Please design the winding arbor of a toy's spring motor. Distances run along it from the motor frame's outer face.

It turns in 8.3 mm bores, from 0 to 3.5 in the frame and from 31.8 to 35.4 in the lid. Between them it carries a spring's hub (5.9 to 25.1), a free-running wheel (25.2 to 26.6) and a ratchet (26.7 to 31.6). Beyond the lid a winding hub takes it from 35.6 to a floor at 43.2. Spring, ratchet and winding hub must turn with it; their bores are about 8 mm and can be shaped to suit. They slide on from the lid's end.

The spring must not drift toward the frame; that gap has room for 12 mm diameter. A wall lies 0.2 beyond the frame.

Torque is at most 160 N mm. At full wind 126 N pushes sideways at 36.7. Twenty a year, used indoors.

Torque runs the length of this shaft, and a shaft printed upright would carry it across its layers. I print it in PLA lying down, so the layers run along it. That needs a flat to lie on, and the same flat turns the three hubs.

The round is 8 mm, for 0.3 of play in its bearings, and the flat lies 2.7 from the axis. What is left still holds a 6.7 mm round, so 160 N mm gives at most 16 × 160 / (π × 6.7³) = 2.7 MPa. Sideways, 126 N × 3.1 mm bends it with 13 MPa at the lid.

A collar, 11 across and 2.2 wide, fills the gap between frame and spring and keeps the spring in place. The flat cuts the collar as well, so the whole piece lies on the bed. It is 42.7 long and stops 0.3 short of the winding hub's floor. Both ends are chamfered 0.4.

The part in CadQuery (millimetres):

```python
"""Arbor. Z runs along it toward the winding hub, from the motor's middle; the frame's outer face is Z = -17.7."""

import cadquery as cq

RUN = 0.3  # gap between the arbor's end and the winding hub's floor
END = 0.2  # end play of the motor's wheels, at each end
LEAD = 0.4  # lead-in chamfer
INNER_X = 15.5
FRAME_T = 2.2  # frame and lid lie in pockets of the walls
GEAR_T = 2.5
GEAR_X = INNER_X - END - GEAR_T  # from the motor's middle to the gears next to the frame and the lid
SPRING_X = 1 - GEAR_X
ARBOR_D = 8
ARBOR_FLAT = 2.7
ARBOR_COLLAR = (11, 2.2)
HUB_END_X = 36
KEY_MOUTH = 3  # depth of the round mouth of the key's socket, in the winding hub's outer end
KEY_DEPTH = 7.5  # depth of the socket's square part, from there to the hub's floor
ARBOR_END_X = HUB_END_X - KEY_MOUTH - KEY_DEPTH - RUN

collar_d, collar_t = ARBOR_COLLAR
collar = (
    cq.Workplane("XY", origin=(0, 0, SPRING_X - collar_t))
    .circle(collar_d / 2)
    .extrude(collar_t)
)
below_flat = (
    cq.Workplane("XZ", origin=(0, -ARBOR_FLAT, 0))
    .rect(2 * collar_d, 2 * HUB_END_X)
    .extrude(collar_d)
)
arbor = (
    cq.Workplane("XY", origin=(0, 0, ARBOR_END_X))
    .circle(ARBOR_D / 2)
    .extrude(-(ARBOR_END_X + INNER_X + FRAME_T - END))
    .faces("<Z or >Z")
    .edges()
    .chamfer(LEAD)
    .union(collar)
    .cut(below_flat)
)

result = arbor
```
